A robot's elbow is turned by a worm, and this cap closes the worm housing's lower end, takes the worm's thrust of up to 3.9 kN through the bearing's outer ring, and lets a hand crank with a socket up to 20 mm across reach the worm if the motor fails. From the housing's end face, the 35 mm bearing bore runs 25 mm in to the ring, where a 0.3 mm shim of 28 x 34.9 mm goes between, the worm ends 13 mm inside, and M4 threads 8 mm deep stand at (±15.5, ±15.5). Outside, the cap must also carry the crank's guide tube, 54.15 mm in bore; the yearly need is 60.

Everything here is round about the worm's axis, so I turn it from 6061 bar and drill the screw holes.

A spigot 34.96 mm across reaches 24.7 mm into the bore, which leaves the shim's 0.3 mm. Its 28 mm bore clears the crank, and its end takes the thrust on the 290 mm² inside its chamfer: 3,900 / 290 = 13 MPa. Four M4 screws share it at just under 1 kN each.

The head is 53.9 mm across and 20 mm long. It leaves 0.125 mm all round inside the guide tube for adhesive, over a length that keeps the tube straight. A 22 mm hole passes the crank's socket.

The screw heads are sunk 14 mm, with 6 mm of metal left under them, so M4 × 12 screws reach 6 mm into their threads.

CAD program (build123d, mm):

```python
"""Tail cap."""

from math import atan, cos, degrees, pi, radians, sin, tan
from types import SimpleNamespace
from build123d import *

def polar(r, angle, centre=(0, 0)):
    return centre[0] + r * cos(radians(angle)), centre[1] + r * sin(radians(angle))


def bolt_circle(d, count, first=0, centre=(0, 0)):
    return [polar(d / 2, first + 360 * k / count, centre) for k in range(count)]


def grid(xs, ys):
    return [(x, y) for x in xs for y in ys]


CENTRE = [(0, 0)]
LEAD_IN = 0.5
SLIP = 0.02
BOND_GAP = 0.25
CLEARANCE = {3: 3.4, 4: 4.5, 5: 5.5, 6: 6.6, 8: 9}
COUNTERBORE = {3: 6.5, 4: 7.8, 5: 9.5, 6: 11, 8: 14}
CONE_D = 80


def worm_set(module, teeth, worm_d, bearing, shoulder, **sizes):
    """A single-start worm and its throated wheel. Lengths on the worm count from its middle."""
    lead = pi * module
    return SimpleNamespace(module=module, teeth=teeth, worm_d=worm_d, bearing=bearing, shoulder=shoulder, journal=shoulder + bearing[2],
                           x=-(worm_d + module * teeth) / 2, lead=lead, helix=degrees(atan(module / worm_d)), hob_r=worm_d / 2 + 1.25 * module,
                           throat_r=worm_d / 2 - module + 0.05, root_w=lead / 2 - 2.5 * module * tan(radians(20)), **sizes)


LIGHT_SET = worm_set(2.5, 39, 28.5, (15, 35, 11), 28, thread=19, tail=51, half=10, wheel_d=103.5, recess=CONE_D)  # turret and elbow
WORM_SHIM = 0.3
THRUST_BORE = 28
ELBOW_CAN = SimpleNamespace(r=36, bore=67, length=83, gearhead=44, screws=bolt_circle(56, 4, 45), screw="Cap M4x16", grip=9, plug_turn=40)
ELBOW_CASE = SimpleNamespace(gears=LIGHT_SET, can=ELBOW_CAN, r=64, room=110, top=20, tail=64,
                             screws=[polar(59.5, angle) for angle in (-138, -38, 20, 75, 125)])
CAP_SCREWS, CAP_T = grid((-15.5, 15.5), (-15.5, 15.5)), 6
CRANK_HOLE = 22
CRANK_TUBE = (57.15, 1.5, 165)
TAIL_CAP_T = 20
ALONG_Z = Plane.XY


def disc(d, spots=CENTRE):
    with BuildSketch() as sketch:
        with Locations(*spots):
            Circle(d / 2)
    return sketch.sketch


def outline(corners, ease=fillet):
    with BuildSketch() as sketch:
        Polygon(*[corner[:2] for corner in corners], align=None)
        for x, y, size in (corner for corner in corners if len(corner) == 3 and corner[2]):
            ease(sketch.vertices().sort_by_distance((x, y, 0))[0], size)
    return sketch.sketch


def pad(sketch, start, end, plane=ALONG_Z, mode=Mode.ADD):
    extrude(plane.offset(start) * sketch, amount=end - start, dir=plane.z_dir, mode=mode)


def pocket(sketch, start, end, plane=ALONG_Z):
    pad(sketch, start, end, plane, Mode.SUBTRACT)


def turned(section, mode=Mode.ADD):
    """Revolves corners (radius, z) about Z."""
    revolve(Plane.XZ * outline(section, chamfer), Axis.Z, mode=mode)


def drilled(d, spots, mouth, end, plane=ALONG_Z):
    pocket(disc(d, spots), mouth, end, plane)


def counterbored(m, spots, mouth, head, end, plane=ALONG_Z):
    drilled(CLEARANCE[m], spots, mouth, end, plane)
    drilled(COUNTERBORE[m], spots, mouth, head, plane)


def thrust_spigot(case):
    """Corners of the spigot that takes a worm's thrust, through the shim that sets its end play."""
    r, reach = case.gears.bearing[1] / 2 - SLIP, case.tail - case.gears.journal - WORM_SHIM
    return [(r, 0), (r, reach, LEAD_IN), (THRUST_BORE / 2, reach), (THRUST_BORE / 2, 0), (0, 0)]


rim = CRANK_TUBE[0] / 2 - CRANK_TUBE[1] - BOND_GAP / 2
with BuildPart() as cap:
    turned([(0, -TAIL_CAP_T), (rim, -TAIL_CAP_T, 0.5), (rim, 0), *thrust_spigot(ELBOW_CASE)])
    drilled(CRANK_HOLE, CENTRE, -TAIL_CAP_T, 0)
    counterbored(4, CAP_SCREWS, -TAIL_CAP_T, -CAP_T, 0)

result = cap.part
```
